The servo needs a label with its name and ratings on one long side of the case. Measured up from the case's floor, that side runs to 15.9 mm, where the mounting ears begin. It is about 22.6 mm long, with corners rounded by up to 0.9 mm. A seam between two ABS pieces crosses it at 5.4 mm, and the faces above and below the seam lean 2.1° to each other.

The case is 12.1 mm wide and slides into a 12.5 mm opening, so there is only 0.2 mm a side when it is centred. Fingers, damp air and 40 °C are normal. It goes on by hand as the last step, 500,000 times a year.

Thickness comes first: with 0.2 mm between case and opening, a 0.1 mm film uses half the gap on its side. Self-adhesive polyester is thin enough, does not swell in damp air as paper does, and bends over the slight angle at the seam.

The size is 17.5 x 13.5 mm. In length that stays over 2 mm clear of each end, so it never wraps a rounded corner and a hand-placed label can be a little off. In height it leaves 2.4 mm in all between the floor and the ears, and it is tall enough to stick to both case pieces.

The corners have a 0.2 mm radius. The outline is a plain rectangle, die cut from printed reel stock, which suits this quantity.

The model, in OpenSCAD:

```openscad
// Label.

$fn = 96;

EDGE_R = 0.2;
LABEL_L = 17.5;
LABEL_H = 13.5;
LABEL_T = 0.1;

module rectangle_rounded(l, h, r) {
    offset(r = r)
        square([l - 2 * r, h - 2 * r], center = true);
}

linear_extrude(height = LABEL_T)
    rectangle_rounded(LABEL_L, LABEL_H, EDGE_R);
```
